- Two are used in each rod cutter, in a clevis post. The lower one is a link's hinge and the upper one is its stop.
- Datum: the post's front face. The post is 47 mm deep, with Ø7 bores right through.
- A slot 10.3 mm wide starts 28.1 mm behind the datum. The link in it is 10 mm thick, with a Ø7 bore, and swings 12°.
- Lower pin: 3.5 kN from the link. Upper pin: up to 1.8 kN from the end of an M5 screw.
- The pin goes in from the front and must come out again for service. It may stand out 10 mm at each end.
- Oiled, then steam at 134 °C.
- 600 a year.

One pin serves both places, sized by the hinge. At Ø6.96 it runs with 0.04 mm in the bores. The link loads it in double shear: 3.5 kN / 2 / 38 mm² = 46 MPa. Wear matters more than strength, so it is 420 turned from bar, hardened to 50 HRC, ground and polished.

A head Ø8 and 4 mm long stops it at the front. Behind the post a groove takes a bought 6 mm DIN 6799 clip, which comes off without harming the pin. The groove starts 47.2 mm from the head, so the pin has 0.2 mm of end play and the clip isn't jammed. A shallow relief under the head lets the grinding wheel run out.

The model, in CadQuery:

```python
"""Post pin. Held between its head and a clip behind the post."""

import cadquery as cq

EDGE = 0.5
RUN = 0.04
UNDERCUT_W, UNDERCUT = 1.5, 0.3  # at ground shoulders
SIDE_PLAY = 0.2
POST_FRONT = -25
POST_BACK = 22
STUB_D = 8
STUB_L = 4
POST_PIN_D = 7
CLIP_D = 6
CLIP_GROOVE = 0.75
CLIP_END = 1.5
POST_PIN_L = POST_BACK - POST_FRONT + SIDE_PLAY

pin = (
    cq.Workplane("XY")
    .circle(STUB_D / 2).extrude(STUB_L)
    .faces("<Z").workplane()
    .circle(POST_PIN_D / 2 - UNDERCUT).extrude(UNDERCUT_W)
    .faces("<Z").workplane()
    .circle((POST_PIN_D - RUN) / 2).extrude(POST_PIN_L - UNDERCUT_W)
    .faces("<Z").workplane()
    .circle(CLIP_D / 2).extrude(CLIP_GROOVE)
    .faces("<Z").workplane()
    .circle((POST_PIN_D - RUN) / 2).extrude(CLIP_END)
    .faces("<Z or >Z").edges().chamfer(EDGE)
)

result = pin
```
